Design the framed mesh panel for a pool robot's filter cartridge. Dirty water passes outward through it; a clogged panel sees 0.05 bar. The owner pulls it out and hoses it clean.

Interfaces, in mm:
- It slides down two facing grooves. At the foot they are 5.5 wide and 6.5 deep, and their floors are 259 apart. Every groove wall opens by 0.6° toward the top.
- Height from the cartridge's floor to the underside of its cap: 197.5.
- At the top the cap holds the panel's head in a gap 9.8 wide.
- The filter cloth is polyester, 0.5 thick, cut to shape. It must be held all round with no path past its edge.
- Between the grooves, parts may stand up to 10 inward from the outer groove wall, except at the foot: there an upstand on the cartridge's floor, 6 high, has its face 5.6 inward from that wall. The panel's foot stands between it and the cartridge's side, which is closed up to 13.5 above the floor.

Chlorinated water up to 34 °C. We need 160,000 a year.

Dirt must not get round the cloth, so the frame is moulded over it. At 160,000 a year that also beats clamping or gluing a separate mesh. The frame is PP with 30% glass: PP stands chlorine and knocks, and the glass makes the ribs strong and stiff enough.

The frame is 197 mm high and 258.4 wide at the foot, and widens by 0.6° a side with the grooves. Its rim grows from 5.1 mm thick at the foot to 9.2 at the head. So it drops in loosely and is snug only when home, with 0.2 mm at each face.

The border is 9 mm wide and the cloth reaches 4 mm into it. Pressure pushes the cloth outward, so five upright ribs, 40 mm apart, and one level rib cross the opening. They are 5 mm wide and 2 mm deep outside the cloth, where it leans on them. Inside they narrow to 2.2 mm and stand to 8.5 mm from the outer face. This covers little mesh.

One upright, one level rib and two diagonals of this section would be too weak. At 0.05 bar the opening takes about 217 N. The single upright would be the shortest and stiffest: it would take some 27 N along its length and 37 N more from the others where they cross. That is about 2200 N·mm on a section of 32 mm³, or 69 MPa, and PP yields at about 30. Even with its ends held fast it would see about 33 MPa. Each of the five uprights carries 36 N over 179 mm: 800 N·mm, or 25 MPa. The level rib ties them together and adds under a tenth to the middle one's stress. Plain PP would still be close to its yield and bow about 11 mm; with 30% glass the strength is about 70 MPa and the bow about 3 mm.

CAD program (build123d, mm):

```python
"""Filter panel, lying on its outer face at z = 0. y points to its head, from mid-height; the frame is moulded over the mesh, and its rim thickens toward the head as the grooves widen."""

import math
from build123d import *

THIN = 2.5
DRAFT, FINE = 1, 0.6  # degrees: draft of the rim and the inner ribs; slope of the grooves' walls, which the frame follows
ADD = Mode.ADD
CUT = Mode.SUBTRACT
FILTER_HALF = 132
GROOVE_WIDE = 5.5
PANEL_HIGH, PANEL_PLAY, PANEL_WEB, MESH, MESH_Z = 197, 0.2, 8.5, 0.5, 2


def both(half):
    """A symmetric list of corners from its right half."""
    return [*half, *[(-p[0], *p[1:]) for p in half[::-1] if p[0]]]


def lean(length, draft=FINE):
    return abs(length) * math.tan(math.radians(draft))


def corners(points):
    """Each corner with its radius and the directions in and out."""
    spots = [Vector(*p[:2]) for p in points]
    for k, p in enumerate(points):
        yield spots[k], p[2] if len(p) > 2 else 0, (spots[k] - spots[k - 1]).normalized(), (spots[(k + 1) % len(spots)] - spots[k]).normalized()


def inset(points, d):
    """The same corners, d further in."""
    way = math.copysign(1, sum(p.cross(out).Z * math.dist(points[k][:2], points[(k + 1) % len(points)][:2]) for k, (p, _, _, out) in enumerate(corners(points))))
    moved = []
    for p, r, a, b in corners(points):
        q = p + Vector(-a.Y - b.Y, a.X + b.X) * (way * d / (1 + a.dot(b)))
        moved.append((q.X, q.Y, max(r - math.copysign(1, a.cross(b).Z) * way * d, 0.3) if r else 0))
    return moved


def outline(points, z=0, on=Plane.XY):
    """A sketch through corners (x, y) or (x, y, radius)."""
    bends = []
    for p, r, a, b in corners(points):
        half = math.acos(max(-1, min(1, a.dot(b)))) / 2
        bends.append((p - a * r * math.tan(half), p + (b - a).normalized() * r * (1 / math.cos(half) - 1), p + b * r * math.tan(half)) if r else (p,))
    edges = []
    for bend, following in zip(bends, bends[1:] + bends[:1]):
        if len(bend) > 1:
            edges.append(Edge.make_three_point_arc(*bend))
        edges.append(Edge.make_line(bend[-1], following[0]))
    return on.offset(z).from_local_coords(Face(Wire(edges)))


def stack(*levels, on=Plane.XY):
    """A ruled loft through (corners, z)."""
    return Solid.make_loft([outline(points, z, on).outer_wire() for points, z in levels], ruled=True)


def prism(points, z0, z1, draft=DRAFT, on=Plane.XY):
    """The corners at z0, drawn to z1 and narrowing by the draft."""
    return stack((points, z0), (inset(points, lean(z1 - z0, draft)), z1), on=on) if draft else Solid.extrude(outline(points, z0, on), on.z_dir * (z1 - z0))


def pad(points, z0, z1, draft=DRAFT, on=Plane.XY, mode=ADD):
    add(prism(points, z0, z1, draft, on), mode=mode)


def pocket(points, z0, z1, draft=DRAFT, on=Plane.XY):
    pad(points, z0, z1, draft, on, CUT)


def rib(a, b, thick):
    """The corners of a rib from a to b."""
    a, b = Vector(a), Vector(b)
    side = Vector(a.Y - b.Y, b.X - a.X).normalized() * (thick / 2)
    return [(p.X + s * side.X, p.Y + s * side.Y) for p, s in ((a, -1), (b, -1), (b, 1), (a, 1))]


def panel_shape():
    foot = FILTER_HALF - THIN - 0.3
    return both([(foot, -PANEL_HIGH / 2, 2), (foot + lean(PANEL_HIGH), PANEL_HIGH / 2, 2)])


def mesh_shape():
    return [(x, y, 2) for x, y, _ in inset(panel_shape(), 5)]


def make_filter_mesh():
    with BuildPart() as mesh:
        pad(mesh_shape(), MESH_Z, MESH_Z + MESH, 0)
    return mesh.part


shape, half, foot = panel_shape(), PANEL_HIGH / 2, GROOVE_WIDE - 2 * PANEL_PLAY
head = foot + 2 * lean(PANEL_HIGH)
with BuildPart() as panel:
    pad(shape, 0, head, -DRAFT)
    pocket(inset(shape, 2.2), 4, head + 0.1, -DRAFT)
    pocket([(-half - 1, foot), (half + 1, head), (half + 1, head + 1), (-half - 1, head + 1)], -150, 150, 0, Plane.YZ)
    pocket(inset(shape, 9), 0, 4.1, 0)
    wide, high = FILTER_HALF - 10, half - 7
    for a, b in [((-wide, 0), (wide, 0)), *[((x, -high), (x, high)) for x in range(-80, 81, 40)]]:  # a level rib and five uprights, which carry 0.05 bar in PP with 30 % glass
        pad(rib(a, b, 5), 0, MESH_Z, 0)
        pad(rib(a, b, 2.2), MESH_Z, PANEL_WEB)
    add(make_filter_mesh(), mode=CUT)

result = panel.part
```
